This is the moving rod of an electric actuator for grounds-care machines. It pushes and pulls with up to 5,000 N, and it has to be hollow, because the ball screw runs inside it.

At the rear it joins a bronze nut, at the front the rod's eye. Both have an M22x1 spigot, 12 mm long with the last 2 mm relieved, and a shoulder that meets the rod's end. The two shoulders are 186 mm apart.

Outside, it slides in a plastic guide of 25.15 mm bore and a wiper seal for a 25 mm rod, which is pushed on over its front end. Inside, brass rings 20.6 mm across turn and slide along it.

The stroke is 150 mm at 21 mm/s. When extended, the rod is exposed to rain, dust and grass, at -20 to +55 °C, and the seal must keep IP44. Plan for 4,000 a year.

The seal and the rings inside leave little choice of section: 25 mm outside and 21 mm inside, which gives the rings 0.2 mm a side. That bore is also the core size for M22x1, so both ends are tapped straight into drawn tube.

The threads are the weakest place, with 1.5 mm of wall left: 5,000 / 111 mm² = 45 MPa, far below the yield of 304.

The rod stands in the weather whenever it is extended. Rust would soon cut the seal's lip, and a plated layer could chip, so I use stainless steel throughout. The outside is ground to size and polished for the seal.

Each thread is 14 mm deep for a 12 mm spigot, so the shoulders seat before the threads run out. The length is 186 mm, from shoulder to shoulder. A 0.5 mm chamfer at the ends helps the seal over the edge.

The part in build123d (millimetres):

```python
"""Push tube."""

from build123d import *

EDGE = 0.5
STROKE = 150
ROD_D = 25
ROD_X = -279
ROD_THREAD = 22
ROD_BORE = 21
SPIGOT_L = 12
ROD_TAP = 14
TIP_GUIDE_L = 3.5
BUFFER_T = 5
STOP_L = 2 * TIP_GUIDE_L + BUFFER_T
SAFETY_L = 18
TRACK_FRONT_X = ROD_X + SPIGOT_L + STOP_L
SAFETY_X = TRACK_FRONT_X + STROKE + SPIGOT_L + SAFETY_L
PUSH_L = SAFETY_X - SAFETY_L - ROD_X


def rod(d, z0, z1, mode=Mode.ADD):
    """A round step between two heights."""
    with Locations((0, 0, (z0 + z1) / 2)):
        Cylinder(d / 2, abs(z1 - z0), mode=mode)


def bore(d, z0, z1):
    rod(d, z0, z1, Mode.SUBTRACT)


def rim(part, d, *heights):
    """The circular edges of one diameter at the given heights."""
    circles = part.edges().filter_by(GeomType.CIRCLE)
    return [e for e in circles for z in heights if abs(2 * e.radius - d) + abs(e.arc_center.Z - z) < 1e-4]


with BuildPart() as tube:
    rod(ROD_D, 0, PUSH_L)
    chamfer(rim(tube, ROD_D, 0, PUSH_L), EDGE)
    bore(ROD_BORE, 0, PUSH_L)
    bore(ROD_THREAD, 0, ROD_TAP)
    bore(ROD_THREAD, PUSH_L - ROD_TAP, PUSH_L)

result = tube.part
```
